- Push rod of a small ball-screw drive. Two of a robotic hand's drives use it, so 4,000 a year.
- Datum: flange face of the ball nut, on the drive's axis.
- Ball nut: pilot 7.09 mm diameter, 0.8 long, then an M7 × 0.5 thread ending 6.0 mm from the datum.
- Ball screw: 3 mm diameter, turns, and reaches 16.7 mm past the datum with the rod drawn in.
- Ring magnet, 6 × 4 × 1 mm: must travel with the rod, round the screw.
- Housing: 8.0 mm bore, ending 18.7 mm ahead of the datum with the rod drawn in, then a bush of 3.975 mm bore. The rod is inserted from the nut's end.
- Load end: 2 mm pin across the axis, 23.4 mm from the datum, turning in the rod, between cheeks 4.2 mm apart.
- Works up to 10.2 mm out from drawn in; 204 N, push and pull.
- Indoors, some dust; the bush only wipes.

The rod enters through its own bush from behind, so nothing in front of the head may be thicker than the shank. I therefore put the eye straight through the 3.94 mm shank. Everything but that cross hole is turned from 303 bar, which resists rust without a coating for the bush to wear off.

The shank must swallow the ball screw. A 3.3 mm bore, 17.8 deep, clears it by 0.15 mm all round and by 1.1 mm at the end. The wall left is 0.32 mm, 3.6 mm² in all, so 204 N makes 56 MPa. At the eye 4.5 mm² remain, 45 MPa.

The head is 7.85 mm across. Its pilot bore centres it on the nut, so the thread only has to hold. Behind the thread is a step where the magnet is bonded. The head is 8.2 mm long and meets the end of the housing's bore after 10.5 mm, which makes a hard stop just past the working stroke.

The eye is reamed to 2.05 mm in a jig, and the end is chamfered to enter the bush.

CAD program (build123d, mm):

```python
"""Thumb rod."""

import math
from build123d import *

PIN = 2.0  # every pivot is a hardened m6 dowel, tight in one member
TIGHT = 0.02  # a dowel's seat is reamed so much under
PIN_SEAT = PIN - TIGHT
PIN_RUN = 2.05
LEAD_IN = 0.3  # chamfer at the mouth by which a pin goes in
PITCH = {1.6: 0.35, 2: 0.4, 2.5: 0.45, 3: 0.5, 7: 0.5, 10: 0.5}
NUT_L = 0.5
NUT_NOSE = 7.0
NUT_NOSE_L = 6.0
NUT_Z = 38.1
NUT_PILOT, NUT_PILOT_L = 7.1, 0.8  # centres the rod on it
ROD_D, ROD_BORE, ROD_BORE_L, HEAD_D, HEAD_L = 3.94, 3.3, 17.8, 7.85, 8.2
THUMB_REACH = 62.0
EYE_END = 2.2


def outline(points):
    """A face through corners (a, b), or (a, b, radius) where they are rounded."""
    corners, ends = [Vector(*p[:2]) for p in points], []
    for k, p in enumerate(points):
        here = corners[k]
        if len(p) < 3 or not p[2]:
            ends.append((here,))
            continue
        a, b = (corners[k - 1] - here).normalized(), (corners[(k + 1) % len(points)] - here).normalized()
        half = math.acos(a.dot(b)) / 2
        reach = p[2] / math.tan(half)
        ends.append((here + a * reach, here + (a + b).normalized() * (p[2] / math.sin(half) - p[2]), here + b * reach))
    edges = []
    for this, after in zip(ends, ends[1:] + ends[:1]):
        if len(this) == 3:
            edges.append(Edge.make_three_point_arc(*this))
        if (after[0] - this[-1]).length > 1e-5:
            edges.append(Edge.make_line(this[-1], after[0]))
    face = Face(Wire(edges))
    return face if face.normal_at().Z > 0 else -face


def hole(place, along, d, depth, **words):
    """depth: of the full diameter. words: tap (the thread's depth), ream, countersink (its diameter), through."""
    return {"at": list(place), "along": list(along), "d": d, "depth": depth, **words}


def drilled(holes):
    """What drills, taps, reamers and countersinks take away."""
    out = []
    for h in holes:
        r, depth = h["d"] / 2, h["depth"]
        core = r - PITCH[h["d"]] / 2 if "tap" in h else r
        mouth = h.get("countersink", 0) / 2
        side = [(mouth, -0.4), (mouth, 0), (r, mouth - r)] if mouth else [(r, -0.4)]
        side += [(r, h["tap"]), (core, h["tap"]), (core, depth)] if h.get("tap", depth) < depth else [(r, depth)]
        section = outline([(0, -0.4), *side, (0, depth + (0 if h.get("through") else 0.6 * core))])
        out.append(Plane(h["at"], z_dir=h["along"]) * Solid.revolve(Plane.XZ * section, 360, Axis.Z))
    return out


def reamed(place, along, d, depth, through=True):
    """A pin's hole, with a lead-in at its mouth."""
    return hole(place, along, d, depth, ream=True, through=through, countersink=round(d + 2 * LEAD_IN, 1))


def pin_hole(point, width, d=PIN_SEAT):
    """Reamed from +x, through a piece of that width."""
    return reamed((width / 2, *point), (-1, 0, 0), d, width)


def lathed(points):
    """A round piece about z, from its (r, z) outline."""
    with BuildPart() as piece:
        with BuildSketch(Plane.XZ):
            Polygon(*points, align=None)
        revolve(axis=Axis.Z)
    return piece.part


HEAD_Z = NUT_Z + NUT_L
NOSE_CORE, NOSE_TAP, NOSE_DEPTH = NUT_NOSE - PITCH[NUT_NOSE], NUT_NOSE_L + 0.75, NUT_NOSE_L + 1.55
ROD_INSIDE = [(NUT_PILOT / 2, 0), (NUT_PILOT / 2, NUT_PILOT_L + 0.2), (NUT_NOSE / 2, NUT_PILOT_L + 0.2), (NUT_NOSE / 2, NOSE_TAP), (NOSE_CORE / 2, NOSE_TAP), (NOSE_CORE / 2, NOSE_DEPTH),
              (ROD_BORE / 2, NOSE_DEPTH), (ROD_BORE / 2, ROD_BORE_L), (0, ROD_BORE_L + 0.3 * ROD_BORE)]
ROD_HEAD = [(ROD_D / 2, HEAD_L), (HEAD_D / 2 - 0.2, HEAD_L), (HEAD_D / 2, HEAD_L - 0.2), (HEAD_D / 2, 0)]
THUMB_ROD_L = THUMB_REACH + EYE_END - HEAD_Z
THUMB_ROD_END = [(0, THUMB_ROD_L), (ROD_D / 2 - 0.5, THUMB_ROD_L), (ROD_D / 2, THUMB_ROD_L - 0.5)]


def thumb_rod_holes():
    return [pin_hole((0, THUMB_ROD_L - EYE_END), ROD_D, PIN_RUN)]


with BuildPart() as rod:
    add(lathed([*ROD_INSIDE, *THUMB_ROD_END, *ROD_HEAD]))
    add(drilled(thumb_rod_holes()), mode=Mode.SUBTRACT)

result = rod.part
```
